A barn robot charges at 59 V and 10 A through two copper strips under its head, and this piece holds them apart and off the steel. Its back lies on a steel seat with four M5 threads on 78 × 120 mm and, in its middle, an opening of 58 × 124 mm that clears the live washers and nuts. The strips are 124 × 22 × 4.76 mm with round ends, at ±17 mm from the middle, and their faces must lie 18.8 mm below the seat. Each is clamped through two 10 mm brass sleeves, 80 mm apart, to washers at the seat's level. The post's contact head slides in lengthwise from the front, standing up to 5 mm too high, and presses up with at most 100 N. There is room for 115 × 204 mm about the seat's middle, as two steel guide pins stand at the front. It must take −15 to 40 °C, ammonia, hose water and daily rubbing. The yearly number is 300.

The material must insulate when wet, slide well and keep its size. Acetal does all three, and green plate is milled in two set-ups. At 300 a year a 17 mm thick moulding would need a tool and would sink.

The block is 108 × 200 × 17 mm. Pockets 3 mm deep hold each strip against turning, with 11.6 mm of plastic between them. That leaves 14 mm under a strip, the length of its sleeves. The screws therefore clamp copper, brass and washer, and no plastic creeps in the current's path.

Both ends ramp by 6 mm over 28 mm, so a contact head that stands 5 mm high is led down. The strips still stand 1.8 mm proud, so that head needs rounded edges.

The M5 heads sink into 10 mm counterbores, 7 mm deep, and stay 2 mm below the surface. The ramped part steps in by 3 mm along both sides.

The model, in CadQuery:

```python
"""Insulator. Built contact side up."""

import cadquery as cq

CLEAR = {3: 3.4, 4: 4.5, 5: 5.5, 6: 6.6, 8: 9, 10: 11}
PORT_W = 108
PORT_L = 200
INSULATOR_T, RAMP_L, RAMP_H, INSULATOR_STEP, INSULATOR_SCREWS = 17, 28, 6, 3, (78, 120)
CONTACT_X, CONTACT_W, CONTACT_L, CONTACT_SINK, CONTACT_PITCH = 17, 22, 124, 3, 80
CONTACT_SLEEVE_D = 10

COUNTERBORE_D, COUNTERBORE_H = 10, 7
CONTACT_SLEEVE_HOLE = CONTACT_SLEEVE_D + 0.2  # each strip is clamped on two brass sleeves, so no plastic lies in the joint

y, low = PORT_L / 2, INSULATOR_T - RAMP_H

block = (
    cq.Workplane("YZ")
    .polyline([(-y, 0), (y, 0), (y, low), (y - RAMP_L, INSULATOR_T), (RAMP_L - y, INSULATOR_T), (-y, low)])
    .close()
    .extrude(PORT_W / 2, both=True)
)

result = (
    block.copyWorkplane(cq.Workplane("XY", origin=(0, 0, INSULATOR_T)))
    # its ramped part steps in along both sides
    .rarray(PORT_W, 1, 2, 1)
    .rect(2 * INSULATOR_STEP, PORT_L)
    .cutBlind(-RAMP_H)
    .rarray(2 * CONTACT_X, 1, 2, 1)
    .slot2D(CONTACT_L + 0.4, CONTACT_W + 0.4, 90)
    .cutBlind(-CONTACT_SINK)
    .rarray(2 * CONTACT_X, CONTACT_PITCH, 2, 2)
    .hole(CONTACT_SLEEVE_HOLE)
    .rarray(*INSULATOR_SCREWS, 2, 2)
    .cboreHole(CLEAR[5], COUNTERBORE_D, COUNTERBORE_H)
)
```
